Four struts join a 9.9 kg drone to its two skids. Each leans outward, 33° from vertical. Distances run along the strut from the skid's axis.

- Lower end: a plastic socket, bore 10.3 mm, from 6 to 32 mm, with an M3 cross screw at 13 mm that lies in the plane of the lean.
- Upper end: a metal socket, bore 10.05 mm, whose mouth is at 273 mm and which is 30 mm deep. An M3 cross screw sits 14 mm inside it, square to the plane of the lean.
- Load: 180 N straight up at the foot in a landing at 0.8 m/s. It must not stay bent.
- The two screws set how the parts line up, so their angle to each other matters.
- Used outdoors, on grass and grit.
- Quantity: 320 a year.

The worst place is the mouth of the upper socket. There 180 N acts on a lever of 273 x sin 33° = 149 mm, which makes 27 N·m. The sockets fix the outside at 10 mm, so only wall and alloy are open. With 2 mm of wall the stress is 315 MPa; with 1 mm the same load would make about 460, too near the 500 or so at which 7075-T6 yields. A 6061 tube would bend even with the thicker wall.

So the strut is a plain 10 x 2 mm tube of 7075-T6, sawn to 297 mm to fill both sockets, and anodised. It weighs 42 g.

Two 3.2 mm cross holes take the screws, 7 mm from the lower end and 16 mm from the upper. They stand at right angles, and both are drilled in one jig, which sets that angle. The upper hole lies on the neutral line of the bending, so it costs little strength.

CAD program (CadQuery, mm):

```python
"""Strut."""

import cadquery as cq

LEG_D = 10
STRUT_FROM = 6
STRUT_L = 297
STRUT_WALL = 2
STRUT_GRIP = 30
STRUT_PIN = 14
PIN_HOLE = 3.2
TEE_PIN = 13

STRUT_TOP = STRUT_FROM + STRUT_L
STRUT_MOUTH = STRUT_TOP - STRUT_GRIP


def plain_tube(d, wall, a, b):
    return (
        cq.Workplane("XY", origin=(0, 0, a))
        .circle(d / 2)
        .circle(d / 2 - wall)
        .extrude(b - a)
    )


def pin_hole(plane, z):
    return (
        cq.Workplane(plane, origin=(0, 0, z))
        .circle(PIN_HOLE / 2)
        .extrude(LEG_D, both=True)
    )


strut = (
    plain_tube(LEG_D, STRUT_WALL, STRUT_FROM, STRUT_TOP)
    .cut(pin_hole("XZ", STRUT_MOUTH + STRUT_PIN))
    .cut(pin_hole("YZ", TEE_PIN))
)

result = strut
```
